Please design the housing that carries a crank and a fixed hip axle on a walking trainer's hip plate.

Datum: the hip axis on the plate's inner face. The crank axis is parallel, 110 mm forward. The crank runs in two roller bearings, 25 × 52 × 15 mm. Their middles lie 49.5 and 3.5 mm inside the face, and the outer bearing stands 4 mm into a 52 mm bore in the 8 mm plate. The axle is 30 mm in diameter and stands inward from the housing. An M8 screw through the plate draws its 37 mm collar against the housing's inner face.

The crank's gear begins 58 mm from the face. A gearbox passes 41 mm below the crank axis.

The con rod pulls with up to 8 kN, 92.5 mm from the face. The thigh loads the axle 83 mm from the face. Left and right hips are mirrored and should share one part. 400 a year, indoors.

Crank and axle pull against each other, so I put both bores in one block of 6061-T6, milled in two set-ups. The second is zeroed on the crank's 44 mm bore, so that its two seats line up, and takes its angle from the axle's bore.

The case is 57 mm deep, 1 mm short of the gear, which gives the axle its longest hold. With the bearings 46 mm apart and the rod 43 mm beyond the inner one, that bearing's seat takes 8 × 89/46 = 15.5 kN. I leave 7 mm of wall round the seats and 10 mm round the axle, which makes the outline two arcs of 33 and 25 mm joined by tangents. It clears the gearbox by 8 mm.

The outer bearing seat is 11 mm deep, so the bearing stands out 4 mm and centres the case in the plate. A 6 mm dowel hole near the axle sets the angle, and four M8 threads clamp it. A 32 mm window between the bores saves weight. Everything is symmetrical about the line of the axes, so one case fits both hips.

The model, in build123d:

```python
"""Gear case. It stands on the hip plate at z = 0, with the hip at its origin."""

from math import acos, atan2, cos, degrees, dist, radians, sin
from build123d import *

SLAB = 8
PITCH = {3: 0.5, 4: 0.7, 5: 0.8, 6: 1, 8: 1.25, 10: 1.5, 12: 1.75}


def polar(radius, angle, x=0.0, z=0.0):
    return (x + radius * cos(radians(angle)), z + radius * sin(radians(angle)))


CRANK_X = -110
BEARING, HIP_BEARING, BEARING_FIT = (25, 52, 15), (30, 55, 13), 0.03  # the crank's two NJ205, flanges outward, in N7 seats; the thigh's NJ1006 sit on the axle outside this case and give only its 30 mm here
CASE_W, CASE_ENDS, CASE_THROUGH, CASE_WINDOW, PILOT = 57, (33, 25), 44, (-52, 32), 4  # the outer crank bearing stands out as the case's pilot
CASE_THREAD = 14
CASE_SCREWS, CASE_DOWEL, DOWEL = [(x, s * z) for x, z in ((-72, 20), (-30, 17)) for s in (-1, 1)], (-24, 0), (6, 16)
Z = Vector(0, 0, 1)
BASE = (Align.CENTER, Align.CENTER, Align.MIN)
CUT = Mode.SUBTRACT


def outline(*corners):
    """A polygon whose corners (x, y, radius) are rounded."""
    with BuildSketch() as shape:
        with BuildLine():
            Polyline(*[c[:2] for c in corners], close=True)
        make_face()
        for x, y, *radius in corners:
            if radius:
                fillet(shape.vertices().sort_by_distance((x, y, 0))[0], radius[0])
    return shape.sketch


def hull(*circles):
    """Circles (centre, radius), anticlockwise, and the tangents between them."""
    pairs = list(zip(circles, circles[1:] + circles[:1]))
    normals = [degrees(atan2(b[1] - a[1], b[0] - a[0]) - acos((ra - rb) / dist(a, b))) for (a, ra), (b, rb) in pairs]
    with BuildSketch() as shape:
        with BuildLine():
            for ((a, ra), (b, rb)), start, end in zip(pairs, normals[-1:] + normals, normals):
                CenterArc(a, ra, start, (end - start) % 360)
                Line(polar(ra, end, *a), polar(rb, end, *b))
        make_face()
    return shape.sketch


def lobe(a, ra, b, rb):
    return hull((a, ra), (b, rb))


def bore(points, way, d, depth):
    with Locations(*[Plane(p, z_dir=way) for p in points]):
        Cylinder(d / 2, depth, align=BASE, mode=CUT)


def drill(points, way, d, depth):
    """A blind hole that ends in the drill's point."""
    bore(points, way, d, depth)
    with Locations(*[Plane(Vector(p) + way * depth, z_dir=way) for p in points]):
        Cone(d / 2, 0, 0.3 * d, align=BASE, mode=CUT)


def tap(points, way, size, depth):
    drill(points, way, round(size - PITCH[size], 1), depth + 3 * PITCH[size])
    bore(points, way, size, depth)


def turned(*points):
    """The half section (radius, z) of a round piece."""
    return Plane.XZ * outline(*points)


CASE_SEAT_D, CASE_SEATS, LEAD_IN = BEARING[1] - BEARING_FIT, (BEARING[2] - PILOT, BEARING[2]), 0.5


def case_outline():
    return lobe((CRANK_X, 0), CASE_ENDS[0], (0, 0), CASE_ENDS[1])


seat, axle, inner = CASE_SEAT_D / 2, HIP_BEARING[0] / 2, CASE_W - CASE_SEATS[1]
with BuildPart() as piece:
    extrude(case_outline(), CASE_W, dir=Z)
    revolve(Pos(CRANK_X, 0) * turned((0, 0), (seat + LEAD_IN, 0), (seat, LEAD_IN), (seat, CASE_SEATS[0]), (CASE_THROUGH / 2, CASE_SEATS[0]), (CASE_THROUGH / 2, inner), (seat, inner),
                                     (seat, CASE_W - LEAD_IN), (seat + LEAD_IN, CASE_W), (0, CASE_W)), Axis((CRANK_X, 0, 0), Z), mode=CUT)
    revolve(turned((0, 0), (axle, 0), (axle, CASE_W - LEAD_IN), (axle + LEAD_IN, CASE_W), (0, CASE_W)), mode=CUT)
    bore([(CASE_WINDOW[0], 0, 0)], Z, CASE_WINDOW[1], CASE_W)
    tap([(x, y, 0) for x, y in CASE_SCREWS], Z, 8, CASE_THREAD)
    drill([(*CASE_DOWEL, 0)], Z, DOWEL[0], DOWEL[1] - SLAB + 3)

result = piece.part
```
